- The inner rotor of an orbital oil motor. It must seal against seven rollers at once while it rolls round them.
- Rollers: 12.7 mm across, centres on a 66.4 mm circle. The star's axis runs 2.5 mm off the circle's centre, with six orbits to one turn.
- Space between the end plates: 55 mm, datum at the front plate. End play 0.02 to 0.06 mm.
- Two crowned links plug into it: 12 teeth, module 2, 25°, 4.5 mm thick on the 24 mm pitch circle, 29 mm over the tips. One engages at z = 21 to 43, the other at z = 47 to 53.
- The first link enters from the front with a 22.8 mm neck. It tilts by 1.9° about z = 32.
- The second link turns the valve that feeds the chambers. Its timing needs a spline space centred under each lobe's tip.
- Torque 825 N m; sideways oil force 59 kN; 8,000 pieces a year.

Six orbits a turn against seven rollers means six lobes. The flank follows the path of the roller centres as the star sees them, moved inward by the roller's radius plus 0.01 mm. That gap lets it turn and still seals with oil. The tips come out at about 29.3 mm radius and the valleys at 24.3 mm.

The lobes carry 59 kN through line contacts, so I choose 20MnCr5. It is turned from bar, milled with stock on the lobes, broached, carburised, and ground on profile and faces. The length is 54.96 mm, for 0.04 mm of end play.

One splined hole runs right through and serves both links, with spaces of 4.8 mm for their 4.5 mm teeth. Every second space is centred under a lobe's tip, as the valve's timing needs, so the profile is ground to the splines' position. At the front face the tilted neck stands 1.07 mm off centre and reaches 12.47 mm. The splined hole's 12.5 mm would all but touch it, so the first 10 mm are opened to 27 mm.

CAD program (CadQuery, mm):

```python
"""Star."""

from math import acos, cos, degrees, hypot, radians, sin, tan
import cadquery as cq

GEAR_W = 55
ROLLERS = 7
ROLLER_D = 12.7
ROLLER_CIRCLE = 66.4
ECCENTRIC = 2.5
END_PLAY = 0.04
TIP_GAP = 0.01
STAR_MOUTH_D, STAR_MOUTH_L = 27, 10  # room for the first link's neck
TEETH = 12
MODULE = 2
PRESSURE_ANGLE = 25
SPACE_W = 4.8
MAJOR_D = 29.6
MINOR_D = 25


def polar(r, angle):
    return r * cos(radians(angle)), r * sin(radians(angle))


def flank(width, outer_d, inner_d):
    """Three points (radius, half angle) up the flank of a tooth that has this width on the pitch circle."""
    pitch_d, alpha = MODULE * TEETH, radians(PRESSURE_ANGLE)
    points = []
    for d in (inner_d, (inner_d + outer_d) / 2, outer_d):
        local = acos(pitch_d * cos(alpha) / d)
        points.append((d / 2, degrees(width / pitch_d + tan(alpha) - alpha - tan(local) + local)))
    return points


def spline_outline():
    """The star's splined hole, with a space centred under each lobe's tip."""
    side, pitch = flank(SPACE_W, MAJOR_D, MINOR_D), 360 / TEETH
    outline = cq.Workplane("XY").moveTo(*polar(MINOR_D / 2, -side[0][1]))
    for middle in range(0, 360, 360 // TEETH):
        rise, fall = ([polar(r, middle + way * a) for r, a in side] for way in (-1, 1))
        outline = (
            outline.threePointArc(rise[1], rise[2])
            .threePointArc(polar(MAJOR_D / 2, middle), fall[2])
            .threePointArc(fall[1], fall[0])
            .threePointArc(polar(MINOR_D / 2, middle + pitch / 2), polar(MINOR_D / 2, middle + pitch - side[0][1]))
        )
    return outline.close()


def star_point(t):
    """The star's flank: one roller radius inside the path of the rollers' centres."""
    (x, y), (u, v) = polar(ROLLER_CIRCLE / 2, 90 + t), polar(ECCENTRIC, 90 + ROLLERS * t)
    inward = (ROLLER_D / 2 + TIP_GAP) / hypot(x + ROLLERS * u, y + ROLLERS * v)
    return x + u - inward * (x + ROLLERS * u), y + v - inward * (y + ROLLERS * v)


star = (
    cq.Workplane("XY")
    .spline([star_point(t) for t in range(0, 360, 2)], periodic=True, makeWire=True)
    .extrude(GEAR_W - END_PLAY)
    .cut(spline_outline().extrude(GEAR_W - END_PLAY))
    .cut(cq.Workplane("XY").circle(STAR_MOUTH_D / 2).extrude(STAR_MOUTH_L))
)

result = star
```
